Design the end piece that links a damper's rod to the lever of a prosthetic knee. All distances are from the axis of the lever's pin.

The pin is 8 mm and runs in a composite bush, 10 mm outside and 12 long, which this piece holds. It swings in a fork 14 mm wide, whose floor lies 9.9 mm from the pin's axis. The rod's shoulder is 22 mm below that axis; an M8 × 1 stud rises 11 mm from it, threaded over its last 9 mm. About 20 mm below the pin a 15 mm shaft passes close by, with its axis 14.4 mm from the rod's centreline at the nearest.

The rod pushes with 7.85 kN at most. The piece moves with the leg, so weight matters; rain reaches it. 250 a year.

The shaft passing by sets the width: 14.4 − 7.5 leaves 6.9 mm beside the centreline. The shank is 12 mm square, so 0.9 stays free. The fork's floor does the same for the eye, whose 9 mm radius leaves another 0.9 and puts 4 mm of metal round the bush, except over the threaded hole: there the drill's point comes within 0.9 mm of the bore, on the side that takes the push. The bush presses on its seat with 7850 / (10 × 12) = 65 MPa, or 2.5 kN over the 7 mm hole. The metal at the hole's rim is at least 3 mm thick and sees about 38 MPa in shear, so it holds, but the hole must not be drilled deeper than 14 mm.

Round the threaded hole, 144 − 50 = 94 mm² remain, which carry 84 MPa. Even at half the thread's full shear area, the 9 mm engaged see about 70 MPa. 7075-T6 bears both at a third of steel's weight. Left bare, it would pit in the rain, most of all against the bush's steel back. So it is anodised, about 10 µm thick, and sealed before the bush is pressed in. Half the coat grows outward and narrows the bore by 0.01 mm, so the bore is milled that much larger and comes to size after coating; the thread is tapped to 6G for the same reason.

Outline and bore are milled in one set-up, the width is faced to 12 mm, and the thread is made in a jig, square to the bore. Fillets of 4.5 mm blend shank and eye, and both mouths of the bore are chamfered for pressing in the bush.

The model, in FreeCAD:

```python
"""Rod eye."""

from math import radians, sqrt, tan

import FreeCAD as App
import Part
from FreeCAD import Vector

EDGE = 0.5
DRILL_POINT = 118
UP = Vector(0, 0, 1)
SIDES = (1, -1)
EYE_R = 9
EYE_W = 12
EYE_SHANK = 22
EYE_SHANK_W = 12
EYE_BORE = 10  # after anodising; milled 0.01 larger
EYE_FILLET = 4.5
EYE_HOLE = dict(at=Vector(0, 0, -EYE_SHANK), along=UP, d=7, depth=14, tap=8, pitch=1, tap_depth=12.5)


def drill(piece, *holes):
    """Drills and taps the piece."""
    for hole in holes:
        at, along = hole["at"], hole["along"]
        d, depth = hole["d"], hole["depth"]
        point = d / 2 / tan(radians(DRILL_POINT / 2))
        piece = piece.cut(Part.makeCylinder(hole["tap"] / 2, hole["tap_depth"] + 1, at - along, along))
        piece = piece.cut(Part.makeCylinder(d / 2, depth, at, along))
        piece = piece.cut(Part.makeCone(d / 2, 0.01, point, at + along * depth, along))
    return piece


def lead_in(piece, d, *mouths, size=EDGE):
    """Chamfers a bore at each mouth, a point and the direction out of it."""
    for point, out in mouths:
        piece = piece.cut(Part.makeCone(d / 2 + size, d / 2, size, point, out * -1))
    return piece


def both_sides(x, y=0, z=0):
    return [(Vector(s * x, y, z), Vector(s, 0, 0)) for s in SIDES]


def eye_outline(x):
    half = EYE_SHANK_W / 2
    # centre of the fillet between the eye and the shank
    reach = EYE_R + EYE_FILLET
    cy = half + EYE_FILLET
    cz = -sqrt(reach**2 - cy**2)
    # where the fillet meets the eye, and its middle
    ty, tz = cy * EYE_R / reach, cz * EYE_R / reach
    toward = Vector(0, (half + ty) / 2 - cy, (cz + tz) / 2 - cz).normalize()
    my, mz = cy + EYE_FILLET * toward.y, cz + EYE_FILLET * toward.z

    def p(y, z):
        return Vector(x, y, z)

    edges = [
        Part.Arc(p(ty, tz), p(0, EYE_R), p(-ty, tz)).toShape(),
        Part.Arc(p(-ty, tz), p(-my, mz), p(-half, cz)).toShape(),
        Part.LineSegment(p(-half, cz), p(-half, -EYE_SHANK)).toShape(),
        Part.LineSegment(p(-half, -EYE_SHANK), p(half, -EYE_SHANK)).toShape(),
        Part.LineSegment(p(half, -EYE_SHANK), p(half, cz)).toShape(),
        Part.Arc(p(half, cz), p(my, mz), p(ty, tz)).toShape(),
    ]
    return Part.Face(Part.Wire(edges))


eye = eye_outline(-EYE_W / 2).extrude(Vector(EYE_W, 0, 0))
eye = eye.cut(Part.makeCylinder(EYE_BORE / 2, EYE_W + 2, Vector(-EYE_W / 2 - 1, 0, 0), Vector(1, 0, 0)))
eye = lead_in(eye, EYE_BORE, *both_sides(EYE_W / 2))
eye = drill(eye, EYE_HOLE)

result = eye
Part.show(result)
```
